Gas flow meters stand side by side in front of two level rails on a bioreactor, each on its own bracket that can be set sideways; 1,200 brackets are needed a year. From mid-height between the rails, these are centred 76 mm above and below, 15 mm high, with 6 mm slots for M4 screws put in from behind; the meters' pitch is 34 mm and a panel begins 90 mm above. A meter has M8 x 0.75 ports 32 mm below and 60 mm above mid-height, whose hose tails reach 18 mm behind its mounting face, and an M8 x 0.75 outlet sits 60 mm below, where a hose is pushed on with up to 30 N; ethanol is used for wiping.

The hose tails need room behind the meter, so the bracket's face stands 28 mm in front of the rails, 10 mm more than the tails are long. A strip of 2 mm 304 stainless steel, laser cut and bent four times, makes face, legs and lips in one piece. It is 174 mm high, and its width of 33.5 mm leaves 0.5 mm between neighbours.

The 18 mm lips turn inward. Turned outward within the same height, they would bring a leg's bend to 7 mm from the outlet's axis, too close for its nut. Inside the bracket a loose nut would be awkward to hold, so each lip has a 5.4 mm hole for an M4 clinch nut, 4.3 mm clear of bend and edge.

Pushing a hose on the outlet bends the face by 30 x 26 x 146 / 172 = 660 N mm. Through the 8.3 mm hole, the section modulus is 25.2 x 2² / 6 = 16.8 mm³, which gives 39 MPa, far below the steel's yield.

The model, in build123d:

```python
"""Meter bracket, lying on its back: once mounted, Y points up and Z to the front. The origin is on the face's front, at mid-height between the rails."""

from build123d import *

T = 2
BEND_R = 2
FLANGE = 18
M8 = 8.3
CLINCH_4 = 5.4
RAIL_PITCH = 152
BRACKET = (33.5, 174, 28)
METER_PORTS = (-32, 60)
OUTLET_V = -60
DOWN = (Align.CENTER, Align.CENTER, Align.MAX)
CUT = Mode.SUBTRACT


def folded(*path):
    """Section of a bent sheet, whose metal lies to the right of the path."""
    p = [Vector(q) for q in path]
    with BuildSketch() as sketch:
        with BuildLine():
            FilletPolyline(path, radius=[BEND_R + T * ((b - a).cross(c - b).Z < 0) for a, b, c in zip(p, p[1:], p[2:])])
            offset(amount=T, side=Side.RIGHT)
        make_face()
    return sketch.sketch


def holes(d, depth, *places):
    with Locations(*places):
        Cylinder(d / 2, depth, align=DOWN, mode=CUT)


w, h, deep = BRACKET[0], BRACKET[1] / 2, BRACKET[2]
with BuildPart() as bracket:
    extrude(Plane.YZ * folded((FLANGE - h, -deep), (-h, -deep), (-h, 0), (h, 0), (h, -deep), (h - FLANGE, -deep)), w / 2, both=True)
    holes(M8, T, *[(0, v) for v in (*METER_PORTS, OUTLET_V)])
    holes(CLINCH_4, T, *[(0, s * RAIL_PITCH / 2, T - deep) for s in (-1, 1)])

result = bracket.part
```
